At the top of a robot's camera mast, an aluminium tube of 50 mm with 3 mm walls, a head has to close the tube and carry the camera's bracket. Depths are from the head's top face. The bracket lies on that face and is held by two M6 screws 36 mm apart. One 5 mm cable comes up inside the tube and must leave sideways at depth 28, square to the line of the screws, through a grommet made for an 11 mm hole. Camera and bracket weigh 2 kg, with their centre 58 mm above the face, and the mast swings with the arm. The head stays on the tube for good. Dust must stay out; 200 a year.

The head is a sleeve with a closed top, turned from 6061 bar so that it welds to the mast. It is 64 mm across and 84 mm long.

The lower 44 mm is bored to 50.3 mm and slides over the tube, which stops against a step. That length keeps the head straight while it is welded. Above the step a 40 mm chamber gives the cable room to turn toward its 11 mm hole, which is drilled through the 12 mm wall. The grommet planned for that hole has a 7 mm bore, which leaves a gap of 1 mm all round the 5 mm cable and lets dust in. The grommet's designer is therefore asked for a bore of 4.5 mm, which grips the cable, and the planned one must give way to it before the head is built in. The grommet is a piece of its own, and the head has the 11 mm hole for it.

The top is solid for 18 mm. Each M6 thread is 13 mm deep, and its drill point ends at 16.5 mm. The holes therefore stay blind, and no dust gets in along the screws. The outside tapers to 60 mm at the mouth, next to the weld.

The model, in OpenSCAD:

```openscad
// Mast head. A sleeve over the top of the mast; its top is z = 0.

$fn = 96;
eps = 0.01;

WELD_PLAY = 0.3;
PITCH = 1;  // M6
GROMMET_HOLE = 11;
MAST_D = 50;
HEAD_D = 64;
HEAD_H = 84;
HEAD_SOCKET = 44;
HEAD_PITCH = 36;
HEAD_CABLE = 28;

bore = MAST_D + WELD_PLAY;
stop = HEAD_SOCKET - HEAD_H;

// A thread of this depth, with its core hole two pitches deeper and the drill's point.
module tapped_blind(size, depth) {
    core = (size - PITCH) / 2;
    end = depth + 2 * PITCH;
    rotate_extrude()
        polygon([
            [0, eps], [size / 2, eps], [size / 2, -depth],
            [core, -depth], [core, -end], [0, -end - 0.6 * core]
        ]);
}

module sleeve(edge = 0.5, rim = 2) {
    rotate_extrude()
        polygon([
            [bore / 2, edge - HEAD_H], [bore / 2 + edge, -HEAD_H],
            [HEAD_D / 2 - 2, -HEAD_H], [HEAD_D / 2, 14 - HEAD_H],
            [HEAD_D / 2, -rim], [HEAD_D / 2 - rim, 0],
            [0, 0], [0, -18], [20, -18], [20, stop], [bore / 2, stop]
        ]);
}

module cable_hole(depth = 14) {
    translate([0, depth - HEAD_D / 2, -HEAD_CABLE])
        rotate([90, 0, 0])
            cylinder(d = GROMMET_HOLE, h = depth + eps);
}

difference() {
    sleeve();
    for (x = [-HEAD_PITCH / 2, HEAD_PITCH / 2])
        translate([x, 0, 0])
            tapped_blind(6, 13);
    cable_hole();
}
```
